The upper cover of a micro servo closes the gear train and carries the servo on a plate, by 2 mm screws at y = ±13.8 beside a 22.8 × 12 mm body. From the plate's top face and the body's centre, it holds an 8 × 2 mm ball bearing at y = 5.5 from 7.9 up (114 N), the end of a 1.5 mm pin at y = −0.8 reaching 9.9 (79 N), and that of a 1.0 mm pin at y = −6.15 reaching 5.35; it clears a 9.8 mm wheel up to 7.5 on the first axis, an 8.94 mm wheel up to 4.2 and a 4.07 mm pinion up to 7.45 with a 2.5 mm nose up to 7.55 on the second, and an 8.43 mm wheel up to 2.4 and a 2.64 mm pinion up to 4.3 on the third. It centres on a gear deck's two round ends, 10.26 mm across about y = ±5.5, and four 1.4 mm screws enter 4.4 mm from below at x = ±4.6, y = ±10; a mark must be readable on top, and the 5 mm shaft passes out through the top, where its 4.8 mm spline starts at 10.8.

One piece has to place a bearing and two pins against each other, so all three seats are in this cover. It is moulded in PA6-GF30, parted under the tabs, and everything draws straight up or down without slides. The bearing seat is then milled, and the pin sockets are reamed, all placed from the round ends that centre the cover on the deck.

The seat is 7.98 mm, a light press over 1.9 of the bearing's 2 mm; the lead-in takes the lowest 0.1 mm. A 7 mm relief above it keeps the cover off the inner ring.

Height is spent only where gears need it. The flat top is at 6.0 mm, and a two-lobed tower with walls of about 0.75 mm rises over the large wheel and its pinion. A small boss covers the long pin's end. It ends at 10.7, level with the bearing's cap and 0.1 mm below the start of the spline; at 10.9 it would stand 0.1 mm above that start, and a horn with a flat underside would rub on it. Its dimple is only 0.1 mm deep, which keeps 0.55 mm over the pin's socket.

The tabs are 1.5 mm thick with open 2 mm slots, and gussets at both sides stiffen them. The screws form their thread in 1.15 mm pilots. A shallow recess of 9.8 × 5.2 mm takes the label.

The part in build123d (millimetres):

```python
"""Top cover. Heights are from the underside of the servo; the plate's top face, on which the tabs lie, is at z = 18.7."""

from collections import namedtuple
from build123d import *

WIDTH, LENGTH, CORNER_R = 12, 22.8, 0.5
HIGH_SEAM = 18.7
FLAT_TOP = 24.7
TOWER_TOP = 28.3
CAP_TOP = 29.4
HEIGHT = 32.3
WALL, THIN_WALL, DRAFT = 1, 0.8, 0.6
EDGE_R = 0.3
INSIDE_R, LEAD_IN, SMALL_LEAD_IN, ROOM = 0.3, 0.3, 0.15, 0.1  # inside corners, chamfers at seats and at pin holes, play of a loose part
OUTPUT_Y, MIDDLE_Y = 5.5, -0.8
REAR_Y = -6.15
TAB_SPAN, TAB_T, TAB_R = 32.4, 1.5, 1.8
MOUNT_PITCH, MOUNT_D = 27.6, 2  # open slots for M2 or 2 mm wood screws
GUSSET_T, GUSSET_L, GUSSET_H = 0.9, 1.8, 1.9
TOWER_D, LOBE_D, LOBE_BLEND, FOOT_BLEND = 11.6, 6, 1.5, 0.4
CAP_D, BOSS_D, BOSS_WEB, DIMPLE = 9.6, 2.8, 1.8, 0.1
LABEL_W, LABEL_L, LABEL_Y, LABEL_T, LABEL_R = 9.6, 5, -6.8, 0.05, 0.6
GEAR_ROOM_W, SHAFT_HOLE_D, RING_RELIEF_D, RING_RELIEF = 10.2, 5.3, 7, 0.15
TOWER_CEILING, REAR_BOSS_Z, SOCKET_BOSS_D = 26.4, 23.2, 2.8
SCREW_X = 4.6
SCREW_Y = 10
SCREW_PITCH = 0.45
SCREW_HOLE_D = 1.5
SCREW_PILOT_D = 1.15
SCREWS = [(sx * SCREW_X, sy * SCREW_Y) for sx in (-1, 1) for sy in (-1, 1)]
Pin = namedtuple("Pin", "d length y z end")
MIDDLE_PIN, REAR_PIN = Pin(1.5, 13.8, MIDDLE_Y, 14.8, LEAD_IN), Pin(1, 4.4, REAR_Y, 19.65, ROOM)
PIN_HEADROOM = 0.15
BEARING_D = 8
BEARING_W = 2
BEARING_Z = 26.6
HOUSING_D = BEARING_D - 0.02
UP = (Align.CENTER, Align.CENTER, Align.MIN)
DOWN = (Align.CENTER, Align.CENTER, Align.MAX)


def level(z):
    return Plane.XY.offset(z)


def drafted(outline, start_z, end_z, angle=DRAFT, end_r=0, end_chamfer=0):
    """The outline at start_z, drawn up or down to end_z; it narrows on the way by the angle, and its end is rounded or chamfered."""
    with BuildPart(mode=Mode.PRIVATE) as prism:
        with BuildSketch(level(start_z)):
            add(outline)
        extrude(amount=end_z - start_z)
        sides = [face for face in prism.faces() if abs(face.normal_at().Z) < 0.5]
        draft(sides, level(start_z), angle if end_z > start_z else -angle)
        end = prism.edges().group_by(Axis.Z)[-1 if end_z > start_z else 0]
        if end_r:
            fillet(end, end_r)
        if end_chamfer:
            chamfer(end, end_chamfer)
    return prism.part


def gear_room(grow=0):
    """The inside of the top cover, which the deck's two pilots enter."""
    with BuildSketch(mode=Mode.PRIVATE) as outline:
        SlotCenterToCenter(2 * OUTPUT_Y, GEAR_ROOM_W + grow, rotation=90)
    return outline.sketch


def two_lobes(main_d, lobe_d, blend):
    """The outline of the gear tower, round the 9.8 mm wheel and the 4.07 mm pinion."""
    with BuildSketch(mode=Mode.PRIVATE) as outline:
        with Locations((0, OUTPUT_Y)):
            Circle(main_d / 2)
        with Locations((0, (OUTPUT_Y + MIDDLE_Y) / 2)):
            SlotCenterToCenter(OUTPUT_Y - MIDDLE_Y, lobe_d, rotation=90)
        fillet([v for v in outline.vertices() if abs(abs(v.X) - lobe_d / 2) < 0.01 and v.Y > MIDDLE_Y + 0.1], blend)
    return outline.sketch


def tower_foot():
    """The blend between the flat top and the lobe; it runs out in the main tower."""
    with BuildPart(mode=Mode.PRIVATE) as foot:
        with Locations((0, 0, FLAT_TOP)):
            Box(WIDTH, LENGTH, EDGE_R, align=DOWN)
        with BuildSketch(level(FLAT_TOP)):
            with Locations((0, (OUTPUT_Y + MIDDLE_Y) / 2)):
                SlotCenterToCenter(OUTPUT_Y - MIDDLE_Y, LOBE_D - ROOM / 2, rotation=90)
        extrude(amount=2 * FOOT_BLEND)
        fillet(foot.faces().filter_by(Axis.Z).sort_by(Axis.Z)[1].inner_wires()[0].edges(), FOOT_BLEND)
        split(bisect_by=level(FLAT_TOP))
    return foot.part


tab_top, ceiling = HIGH_SEAM + TAB_T, FLAT_TOP - WALL
with BuildPart() as cover:
    # Tabs with a gusset at each side
    with Locations((0, 0, HIGH_SEAM)):
        Box(WIDTH, TAB_SPAN, TAB_T, align=UP)
    with BuildSketch(Plane.YZ.offset(WIDTH / 2), Plane.YZ.offset(GUSSET_T - WIDTH / 2)):
        foot, head = LENGTH / 2 + GUSSET_L, LENGTH / 2 - CORNER_R
        rise = GUSSET_H * (foot - head) / GUSSET_L
        Polygon((-foot, tab_top), (foot, tab_top), (head, tab_top + rise), (-head, tab_top + rise), align=None)
    extrude(amount=-GUSSET_T)
    with BuildSketch(level(HIGH_SEAM)):
        RectangleRounded(WIDTH, TAB_SPAN, TAB_R)
    extrude(amount=FLAT_TOP - HIGH_SEAM, taper=DRAFT, mode=Mode.INTERSECT)
    with BuildSketch(level(HIGH_SEAM)):
        with GridLocations(0, MOUNT_PITCH + TAB_SPAN - LENGTH, 1, 2):
            SlotCenterToCenter(TAB_SPAN - LENGTH, MOUNT_D, rotation=90)
    extrude(amount=TAB_T, mode=Mode.SUBTRACT)

    # Body, gear tower with the blend at the foot of its lobe, bearing cap and pin boss, which end level, below the horn
    with BuildSketch(level(HIGH_SEAM)):
        RectangleRounded(WIDTH, LENGTH, CORNER_R)
    extrude(amount=FLAT_TOP - HIGH_SEAM, taper=DRAFT)
    fillet(cover.edges().group_by(Axis.Z)[-1], EDGE_R)
    add(drafted(two_lobes(TOWER_D, LOBE_D, LOBE_BLEND), FLAT_TOP - EDGE_R, TOWER_TOP, end_r=EDGE_R))
    add(tower_foot())
    with BuildSketch(level(TOWER_TOP)):
        with Locations((0, OUTPUT_Y)):
            Circle(CAP_D / 2)
        with Locations((0, MIDDLE_Y)):
            Rectangle(BOSS_WEB, BOSS_D, align=(Align.CENTER, Align.MIN))
            Circle(BOSS_D / 2)
    extrude(amount=CAP_TOP - TOWER_TOP)
    chamfer(cover.edges().group_by(Axis.Z)[-1], EDGE_R / 2)
    with Locations((0, MIDDLE_Y, CAP_TOP)):
        Cylinder(BOSS_D / 4, DIMPLE, align=DOWN, mode=Mode.SUBTRACT)
    with BuildSketch(level(FLAT_TOP)):
        with Locations((0, LABEL_Y)):
            RectangleRounded(LABEL_W + 2 * ROOM, LABEL_L + 2 * ROOM, LABEL_R)
    extrude(amount=-LABEL_T, mode=Mode.SUBTRACT)

    # Gear room
    add(drafted(gear_room(), HIGH_SEAM, ceiling, end_r=INSIDE_R), mode=Mode.SUBTRACT)
    tower_room = two_lobes(GEAR_ROOM_W, LOBE_D - TOWER_D + GEAR_ROOM_W, LOBE_BLEND + THIN_WALL)
    add(drafted(tower_room, HIGH_SEAM, TOWER_CEILING, end_r=INSIDE_R), mode=Mode.SUBTRACT)

    # Bearing seat, which holds the outer ring from the lead-in up and touches only that
    with Locations((0, OUTPUT_Y, TOWER_CEILING)):
        Cone(HOUSING_D / 2 + LEAD_IN, HOUSING_D / 2, LEAD_IN, align=UP, mode=Mode.SUBTRACT)
    with Locations((0, OUTPUT_Y, BEARING_Z)):
        Cylinder(HOUSING_D / 2, BEARING_W, align=UP, mode=Mode.SUBTRACT)
        Cylinder(RING_RELIEF_D / 2, BEARING_W + RING_RELIEF, align=UP, mode=Mode.SUBTRACT)
        Cylinder(SHAFT_HOLE_D / 2, HEIGHT - BEARING_Z, align=UP, mode=Mode.SUBTRACT)

    # Pin sockets and screw pilots
    with Locations((0, REAR_Y, REAR_BOSS_Z)):
        Cylinder(SOCKET_BOSS_D / 2, ceiling - REAR_BOSS_Z, align=UP)
    for axle, mouth, cone in ((REAR_PIN, REAR_BOSS_Z, ROOM), (MIDDLE_PIN, TOWER_CEILING, SMALL_LEAD_IN)):
        with Locations((0, axle.y, mouth)):
            Cylinder(axle.d / 2, axle.z + axle.length + PIN_HEADROOM - mouth, align=UP, mode=Mode.SUBTRACT)
            Cone(axle.d / 2 + cone, axle.d / 2, cone, align=UP, mode=Mode.SUBTRACT)
    with Locations(*[(x, y, HIGH_SEAM) for x, y in SCREWS]):
        Cylinder(SCREW_PILOT_D / 2, ceiling + ROOM - HIGH_SEAM, align=UP, mode=Mode.SUBTRACT)
        Cone(SCREW_HOLE_D / 2, SCREW_PILOT_D / 2, SCREW_PITCH, align=UP, mode=Mode.SUBTRACT)

result = cover.part
```
